This bracket holds a gearmotor, and through it a wheel, at the end of a small robot's floor plate. The wheel sits on the motor's own shaft, so the bracket carries the robot.

Datum: top of the floor plate, at its end face.
- Shaft axis 29 mm up, pointing outward.
- Gearhead: 27 mm across, on the inner side, with a 7 mm pilot 2.5 mm long and two M3 threads, 4.5 deep, 10 mm above and below the axis.
- Plate holes for 3.2 mm fixings lie 12 and 36 mm inward on the centreline.
- The wheel's inner face is 3.5 mm outside the datum and its mid-plane 8.5 mm.
- The battery box starts 44.5 mm inward.
- Load: 60 N upward at the wheel's mid-plane; motor torque up to 59 mN m.

Quantity: 20 a year.

A vertical face for the motor and a flat foot for the plate make an L, cut by laser and bent once. Aluminium 5052-H32 takes a bend with an inside radius equal to its thickness.

The foot runs inward under the motor, because there is only 3.5 mm on the wheel's side. It is 42 mm long, which reaches past the second hole and stops short of the battery box. The leg is 50 mm high and the strip 19 mm wide.

Thickness follows from the 60 N. The weakest section is the foot at the outer 3.3 mm hole: lever 12 + 8.5 = 20.5 mm, section modulus 15.7 × 2.5² / 6 = 16.4 mm³, stress 75 MPa. That is about 40 % of yield. At 1.5 mm it would be 209 MPa and the foot would bend.

The 2.5 mm sheet also matches the pilot's length. A 7.2 mm hole centres the gearhead, with 3.4 mm holes above and below for the M3 screws.

The part in CadQuery (millimetres):

```python
"""Motor upright."""

import cadquery as cq

WHEEL_D = 110
TYRE_T = 1
AXLE_Z = WHEEL_D / 2 + TYRE_T
CRADLE_Z = 22.5
ANGLE_T = 1.5
PLATE_T = 3
PLATE_Z = CRADLE_Z + ANGLE_T
DECK_Z = PLATE_Z + PLATE_T
UPRIGHT_W, UPRIGHT_H, UPRIGHT_FOOT, UPRIGHT_T, UPRIGHT_R = 19, 50, 42, 2.5, 2.5
FOOT_RIVETS = (12, 36)  # from the upright's outer face
RIVET_HOLE = 3.3
PILOT_HOLE = 7.2
MOUNT_PITCH = 20
M3_HOLE = 3.4

upright = (
    cq.Workplane("XZ")
    .polyline([
        (0, 0),
        (UPRIGHT_FOOT, 0),
        (UPRIGHT_FOOT, UPRIGHT_T),
        (UPRIGHT_T, UPRIGHT_T),
        (UPRIGHT_T, UPRIGHT_H),
        (0, UPRIGHT_H),
    ])
    .close()
    .extrude(UPRIGHT_W / 2, both=True)
    .edges(cq.selectors.NearestToPointSelector((UPRIGHT_T, 0, UPRIGHT_T)))
    .fillet(UPRIGHT_R)
    .edges(cq.selectors.NearestToPointSelector((0, 0, 0)))
    .fillet(UPRIGHT_R + UPRIGHT_T)
)

foot_holes = (
    cq.Workplane("XY")
    .pushPoints([(s, 0) for s in FOOT_RIVETS])
    .circle(RIVET_HOLE / 2)
    .extrude(UPRIGHT_T)
)

motor_holes = (
    cq.Workplane("YZ", origin=(0, 0, AXLE_Z - DECK_Z))
    .circle(PILOT_HOLE / 2)
    .pushPoints([(0, -MOUNT_PITCH / 2), (0, MOUNT_PITCH / 2)])
    .circle(M3_HOLE / 2)
    .extrude(UPRIGHT_T)
)

result = upright.cut(foot_holes).cut(motor_holes)
```
